- Joins the end of a cross tube to the side of a sloping leg, so that a gym machine's frame can be taken apart.
- Datum: the centre of the joint, on the leg's side face. That face is 100 mm wide, with 10 mm corner radii.
- The cross tube is welded on centrally; its end measures 80 mm along the leg and 40 mm across.
- Two M10 bolts pass through the leg, 62.5 mm either side of the datum along it. Their nuts and 20 mm washers sit on the cross tube's side.
- Loads: 2.3 kN shear along the leg and up to 400 Nm in the plane of the bolts.
- Painted steel frame, indoor, sweat.
- 800 a year.

This is a flat plate in weldable S235, cut by laser from 9.53 mm stock, deburred, and powder-coated with the tube.

At 96 mm wide it stays 2 mm inside each edge of the leg. At 165 mm long it leaves 20 mm from each bolt's centre to the end. The washers clear the cross tube by 12.5 mm, which leaves room for its weld.

The moment puts 400 Nm / 0.125 m = 3.2 kN on a bolt. That bends the plate at the tube's face, 22.5 mm away: 72 Nm / 1,453 mm³ = 50 MPa. Shear is carried by friction. At 25 Nm each bolt clamps with about 12.5 kN, so two hold 3.75 kN at a friction of 0.15.

The 11 mm holes are larger than the plate is thick, which keeps the laser cut clean. The corners are rounded to 6 mm.

CAD program (CadQuery, mm):

```python
"""Middle flange."""

import cadquery as cq

HEAVY = 9.53
PLATE_CORNER = 6
CLEAR = {6: 6.6, 8: 9, 10: 11}  # clearance holes, by thread
MIDDLE_FLANGE = (165, 96)
MIDDLE_PITCH = 125


def pair(pitch, centre=0):
    return (centre - pitch / 2, centre + pitch / 2)


result = (
    cq.Workplane("XY")
    .box(*MIDDLE_FLANGE, HEAVY, centered=(True, True, False))
    .edges("|Z")
    .fillet(PLATE_CORNER)
    .faces(">Z")
    .workplane(origin=(0, 0, HEAVY))
    .pushPoints([(x, 0) for x in pair(MIDDLE_PITCH)])
    .hole(CLEAR[10])
)
```
